- Keeps a 5.6 kg battery from sliding out of the back of an indoor robot. It is taken off whenever the battery is changed.
- Datum: top of the steel base plate, at the battery's rear face, on the centre line.
- The battery is 150 mm wide, its underside 16 mm above the plate. Its length varies by ±2 mm, and it must sit without play.
- Two M5 threads in the plate, 20 mm behind the battery and 36 mm apart.
- Openings for moving parts begin 33 mm to each side, from 14 mm behind the battery.
- The battery's socket begins 80 mm above the plate.
- Load: 170 N rearward, a 3 g knock in transport.
- Dry, indoors; 200 a year.

The stop has to reach over a 16 mm gap and take up 4 mm of battery tolerance, and the fitter must be able to remove it with one key. A bent angle does all three: mild steel, 3 mm, laser-cut, folded once and powder-coated.

The upright leg is 45 mm high, so it overlaps the battery by 29 mm and stays well under the socket. It is 64 mm wide, which keeps it 1 mm inside the openings on each side.

With the whole knock at the top edge, the foot beside its slots sees 170 × 43.5 / (53 × 3²/6) = 93 MPa, under half of the steel's yield.

The foot is 32 mm long. Its two slots are 10 × 5.5 mm and run lengthwise, so the stop slides 2.5 mm either way. The fitter pushes it against the battery and tightens the screws.

The part in FreeCAD (millimetres):

```python
"""Battery stop."""

import math
import FreeCAD as App
import Part
from FreeCAD import Vector

CLEAR = {3: 3.4, 4: 4.5, 5: 5.5, 6: 6.6, 8: 9}
STOP_W, STOP_H, STOP_T, STOP_FOOT, STOP_SCREW, STOP_SLOT = 64, 45, 3, 32, (18, 20), 10
SIDES = (1, -1)


def bend(c, r):
    """The quarter arc of a bend about (y, z) = (c, c), from the upright to the foot."""
    m = c - r * math.cos(math.radians(45))
    return Part.Arc(Vector(0, c - r, c), Vector(0, m, m), Vector(0, c, c - r)).toShape()


def slot(x, y, length, width, height):
    """A slot along y, centred on (x, y), standing on z = 0."""
    r = width / 2
    d = length / 2 - r
    a, b = Vector(x + r, y - d, 0), Vector(x + r, y + d, 0)
    c, e = Vector(x - r, y + d, 0), Vector(x - r, y - d, 0)
    outline = Part.Wire([
        Part.makeLine(a, b),
        Part.Arc(b, Vector(x, y + d + r, 0), c).toShape(),
        Part.makeLine(c, e),
        Part.Arc(e, Vector(x, y - d - r, 0), a).toShape(),
    ])
    return Part.Face(outline).extrude(Vector(0, 0, height))


t = STOP_T
c = 2 * t  # the usual inside radius is one thickness
section = Part.Wire([
    Part.makeLine(Vector(0, 0, STOP_H), Vector(0, 0, c)),
    bend(c, 2 * t),
    Part.makeLine(Vector(0, c, 0), Vector(0, STOP_FOOT, 0)),
    Part.makeLine(Vector(0, STOP_FOOT, 0), Vector(0, STOP_FOOT, t)),
    Part.makeLine(Vector(0, STOP_FOOT, t), Vector(0, c, t)),
    bend(c, t),
    Part.makeLine(Vector(0, t, c), Vector(0, t, STOP_H)),
    Part.makeLine(Vector(0, t, STOP_H), Vector(0, 0, STOP_H)),
])
section.translate(Vector(-STOP_W / 2, 0, 0))
stop = Part.Face(section).extrude(Vector(STOP_W, 0, 0))

for s in SIDES:
    # it is pushed up to the pack
    stop = stop.cut(slot(s * STOP_SCREW[0], STOP_SCREW[1], STOP_SLOT, CLEAR[5], t))

result = stop
Part.show(result)
```
